This part carries the output bearings of a small planetary reducer and bolts it to a robot joint; 10,000 are needed a year. Measured inwards from the joint's face, two 10 x 22 x 6 bearings sit back to back with their inner rings at 0 to 6 and 7 to 13 mm and about 0.1 mm of axial clearance to take up, a 34 mm carrier turns from 13.3 mm, and a 42 mm steel tube starts at 7 mm with a 37.5 H7 seat 6.4 mm deep and four radial holes for M3 x 6 countersunk screws, 3.5 mm from its end. The joint has a bore for a 25 h7 pilot 2 mm high and four M4 screws on a 35 mm circle, in line with the M3 ones and entering 5 to 6 mm; the load is 14 N m, 180 N radially 13 mm outside the face and 120 N axially, from -10 to +80 °C, and mass matters.

The pilot, bearing seats and spigot are round about one axis and must run true, so I turn the part from 6061-T6 bar, with both bearing seats and the tube's spigot cut in one holding. Aluminium keeps it light.

The bearings rest on either side of a land 1.1 mm wide with a 20 mm bore. It is 0.1 mm wider than the gap between the inner rings, which takes up their clearance. The 22 mm seats are J7, a push fit for standing outer rings. They leave 1.5 mm of wall under the pilot.

The spigot is 37.47 mm and 5.8 mm long, so the tube stops on the shoulder and not on the spigot's end. The screws are crowded. The M4 holes are flat-bottomed at 8.2 mm, which leaves 0.8 mm to the M3 threads behind them. They break out through the shoulder beside the spigot, in openings up to 0.8 mm wide, so the burrs there must come off before the tube goes on. The M3 drill points stop 1.3 mm short of the inner bearing seat.

The part in CadQuery (millimetres):

```python
"""Output flange. Origin on the mounting face."""

from math import radians, tan
import cadquery as cq

BODY_D = 42.0
FLANGE_L = 7.0
SEAT_D = 37.5  # the tube's seat, H7
SPIGOT_D = SEAT_D - 0.03  # finish-turned within 0.012
SPIGOT_L = 5.8
LEAD = 0.4  # lead-in chamfer of seats and spigots
EDGE = 0.3  # broken edges
HOUSING_EDGE = 0.1
M3 = (3.0, 0.5)
M4 = (4.0, 0.7)
DRILL_POINT = 118.0
SCREW_COUNT = 4
SCREW_INSET = 3.5  # from the tube's end, which stops on the shoulder
SCREW_TAP_DEPTH = 4.8
SCREW_DRILL_DEPTH = 5.7
PILOT_D = 25.0
PILOT_L = 2.0
PILOT_FILLET = 0.3
MOUNT_PCD = 35.0
MOUNT_COUNT = 4
MOUNT_MOUTH_D = 4.6
MOUNT_TAP_DEPTH = 7.1  # a bottoming tap leaves a full thread 6 deep
MOUNT_DRILL_DEPTH = 8.2  # flat-bottomed, 0.8 short of the case screws' threads
BEARING_D = 22.0
BEARING_W = 6.0
BEARING_SEAT_D = BEARING_D
SPACER_T = 1.0  # spacer between the inner rings, chosen from 0.9 to 1.1 in steps of 0.02 for a light preload; the middle size is drawn
BEARING_SET = 0.1  # the land is wider than the spacer by the pair's axial clearance
LAND_D = 20.0
LAND_L = SPACER_T + BEARING_SET


def rim(part, d, z):
    """The circular edge of diameter d about Z, at height z."""
    return [e for e in part.edges("%CIRCLE").vals()
            if abs(2 * e.radius() - d) < 1e-3 and (e.Center() - cq.Vector(0, 0, z)).Length < 1e-3]


def tapped_hole(thread, tap_depth, drill_depth, mouth_d=None, flat=False):
    """A blind tapped hole, from z = 0 into +Z, with its tap drill and countersink."""
    d, pitch = thread
    core_r = (d - pitch) / 2
    point = 0 if flat else core_r / tan(radians(DRILL_POINT / 2))
    mouth = [(mouth_d / 2, 0), (d / 2, (mouth_d - d) / 2)] if mouth_d else [(d / 2, 0)]
    return (
        cq.Workplane("XZ")
        .polyline([(0, drill_depth + point), (0, 0), *mouth, (d / 2, tap_depth), (core_r, tap_depth),
                   (core_r, drill_depth)])
        .close()
        .revolve(360, (0, 0, 0), (0, 1, 0))
    )


SCREW_ANGLES = [360 * k / SCREW_COUNT for k in range(SCREW_COUNT)]

end, land_end = FLANGE_L + SPIGOT_L, BEARING_W + LAND_L
mount_hole = tapped_hole(M4, MOUNT_TAP_DEPTH, MOUNT_DRILL_DEPTH, MOUNT_MOUTH_D, flat=True)
screw_hole = (
    tapped_hole(M3, SCREW_TAP_DEPTH, SCREW_DRILL_DEPTH)
    .rotate((0, 0, 0), (0, 1, 0), -90)
    .translate((SPIGOT_D / 2, 0, FLANGE_L + SCREW_INSET))
)

flange = (
    cq.Workplane("XZ")
    .polyline([(BEARING_SEAT_D / 2, -PILOT_L), (PILOT_D / 2, -PILOT_L), (PILOT_D / 2, 0), (BODY_D / 2, 0),
               (BODY_D / 2, FLANGE_L), (SPIGOT_D / 2, FLANGE_L), (SPIGOT_D / 2, end), (BEARING_SEAT_D / 2, end),
               (BEARING_SEAT_D / 2, land_end), (LAND_D / 2, land_end),
               (LAND_D / 2, BEARING_W), (BEARING_SEAT_D / 2, BEARING_W)])
    .close()
    .revolve(360, (0, 0, 0), (0, 1, 0))
)
flange = flange.newObject(rim(flange, PILOT_D, -PILOT_L) + rim(flange, BODY_D, 0)).chamfer(EDGE)
flange = flange.newObject(
    rim(flange, BEARING_SEAT_D, -PILOT_L) + rim(flange, BEARING_SEAT_D, end) + rim(flange, SPIGOT_D, end)
).chamfer(LEAD)
flange = flange.newObject(rim(flange, BODY_D, FLANGE_L)).chamfer(HOUSING_EDGE)
flange = flange.newObject(rim(flange, PILOT_D, 0)).fillet(PILOT_FILLET)

flange = flange.cut(
    cq.Workplane("XY")
    .polarArray(MOUNT_PCD / 2, 0, 360, MOUNT_COUNT)
    .eachpoint(lambda loc: mount_hole.val().moved(loc))
)
for angle in SCREW_ANGLES:
    flange = flange.cut(screw_hole.rotate((0, 0, 0), (0, 0, 1), angle))

result = flange
```
